A drone's two booms are round ASA shells, each in two halves that meet on the vertical centre plane. This piece backs the seam from inside, so that the halves line up and the glue has something to hold. The shell's inside radius is 21.9 mm. A 30 mm tube runs inside with its axis 4.5 mm below the shell's, which leaves 2.4 mm under it. Measured along the boom from the nose of the aircraft, fittings leave free lengths from 162 to 456 mm, where both the top and bottom seams need backing, and from 834 to 1,168 mm, where the bottom one does. The boom is round from 175 to 470 mm, and its lower half is round, or nearly so, from 880 to 1,155 mm. The seam sees vibration and -10 to 40 °C. Each aircraft takes six, so 600 are needed a year.

The tight place is under the tube, with 2.4 mm. A 0.8 mm strip with 0.12 mm for glue leaves about 1.5 mm there, so one section serves top and bottom.

It is vacuum-formed from ASA sheet, which moves with temperature as an ASA shell does and takes the same glue. The outside radius is 21.78 mm, to follow the shell. At 14 mm wide it laps each half by 7 mm: one side is bonded into the first shell, and the other guides the second as it closes.

The length is 270 mm. That fits the shorter free length of 294 mm with room at both ends, and stays within these round parts in all three places. One piece therefore does for all of them. It has no holes and no left or right hand.

The model, in build123d:

```python
"""Boom strip. Laps a boom's seam from inside. It is bonded into the first shell, and guides the second.

The tables count x from the aircraft's nose. The strip is drawn as it lies on top, with x = 0 at its own front end and z = 0 on the shell's axis.
"""

from build123d import *

BOOM_WALL = 1.1
FIT = 0.12
LAP_WALL = 0.8
BOOM_LAP = 7
BOOM = (
    (-21, 0, 297, 297, 297, 2, 2),
    (-12, 12, 291, 298, 308, 2, 2),
    (14, 30, 288.5, 301, 322, 2, 2),
    (30, 39, 280, 302, 328, 2, 2.1),
    (47, 46, 271, 303, 333, 2, 2.1),
    (70, 49, 266, 304, 337, 2, 2.2),
    (93, 46, 271, 305, 338, 2, 2.2),
    (110, 40, 280, 307, 338, 2, 2.2),
    (128, 33, 288.5, 309, 337, 2, 2.1),
    (175, 23, 289.5, 312.5, 335.5, 2, 2),
    (470, 23, 289.5, 312.5, 335.5, 2, 2),
    (530, 23.5, 289.5, 313, 340, 2, 2.1),
    (590, 25, 289.5, 316, 357, 2, 2.6),
    (700, 26, 289.5, 318, 362, 2, 3),
    (840, 25, 289.5, 316, 354, 2, 2.7),
    (920, 23.5, 289.5, 313, 341, 2, 2.1),
    (990, 23, 289.5, 312.5, 335.5, 2, 2),
    (1155, 23, 289.5, 312.5, 335.5, 2, 2),
    (1202, 34, 288.5, 309, 338, 2, 2.1),
    (1220, 41, 280, 307, 340, 2, 2.2),
    (1237, 47, 271, 306, 341, 2, 2.2),
    (1260, 50, 266, 305, 342, 2, 2.3),
    (1283, 49, 272, 305, 340, 2, 2.3),
    (1300, 45, 282, 305, 337, 2, 2.3),
    (1317, 36, 288.5, 305, 330, 2, 2.1),
    (1340, 0, 303, 303, 303, 2, 2),
)
BOOM_STRIPS = {"Boom strip": (270, ((182, 1), (182, -1), (880, -1))), "Short boom strip": (160, ((990, 1),))}  # length; x, and on top (1) or below (-1)


def block(x0, x1, y0, y1, z0, z1):
    return Solid.make_box(x1 - x0, y1 - y0, z1 - z0, Plane((x0, y0, z0)))


def bar(at, d, z0, z1):
    """A cylinder along the z axis of a location."""
    return (at * Pos(0, 0, z0)) * Solid.make_cylinder(d / 2, z1 - z0)


BOOM_R = BOOM[9][1]


def boom_core(inset, x0, x1):
    return bar(Rot(0, 90, 0), 2 * (BOOM_R - inset), x0, x1)


length = BOOM_STRIPS["Boom strip"][0]

with BuildPart() as part:
    add(boom_core(BOOM_WALL + FIT, 0, length))
    add(boom_core(BOOM_WALL + FIT + LAP_WALL, 0, length), mode=Mode.SUBTRACT)
    add(block(0, length, -BOOM_LAP, BOOM_LAP, 0, BOOM_R), mode=Mode.INTERSECT)

result = part.part
```
